- Grips the crowns of arc magnets and pushes them, end to end, through a wet grinder.
- Datum: the wheel's axis and mid-plane, mm.
- Rim: plain cylinder 139.9 diameter, 36 wide.
- Work: outer arc R50 across the travel, 48 wide, its crown 84.5 below the axis.
- The tyre should be pressed about 0.5 onto the work.
- A fixed finger guard stands 89 from the axis, across the full width.
- Forces: 1,500 N pinch, up to 1,200 N along the row before it slips; 10 rpm.
- Brittle ceramic, coolant and abrasive ferrite grit.
- One per machine, 40 a year; a new magnet radius needs a new tyre.

Brittle magnets need a soft grip, and ferrite grit needs a tough one. Polyurethane offers both. At 40 a year, with a new form for each magnet radius, turning from cast tube beats a mould.

The running face is hollowed to R50, so it bears across its whole width and not on one line. In the middle its radius is 85 mm, which gives the 0.5 mm press. At the edges the arc brings it to 88.4 mm, still inside the guard at 89.

Pressed in by 0.5 mm, the contact is about 18 mm long and 36 wide. The pinch therefore averages 1,500/660 = 2.3 MPa.

The wall is 15 mm at its thinnest, enough for the press to be a small part of it. The bore of 140 mm leaves 0.05 mm a side for adhesive on the rim.

The part in build123d (millimetres):

```python
"""Upper tyre."""

import math
from build123d import *

WORK_RO = 50
WORK_RI = 40
FEED_R = 85
TYRE_W = 36
RIM_D = 140


def form_rim(radius, width, bore, concave, land=0):
    """A disc whose rim has the work's outer arc (concave) or its inner arc, with that radius in the middle and a land at each side."""
    arc, half = WORK_RO if concave else WORK_RI, width / 2
    sag = arc - math.sqrt(arc ** 2 - half ** 2)
    edge = radius + (sag if concave else -sag)
    side = [(edge, half)] * (land > 0) + [(edge, half + land), (bore / 2 + 1, half + land), (bore / 2, half + land - 1)]
    with BuildSketch(Plane.XZ, mode=Mode.PRIVATE) as sketch:
        with BuildLine():
            Polyline(side + [(r, -z) for r, z in reversed(side)])
            ThreePointArc((edge, -half), (radius, 0), (edge, half))
        make_face()
    revolve(sketch.sketch, Axis.Z)


concave = True

with BuildPart() as part:
    form_rim(FEED_R, TYRE_W, RIM_D, concave)

result = part.part
```
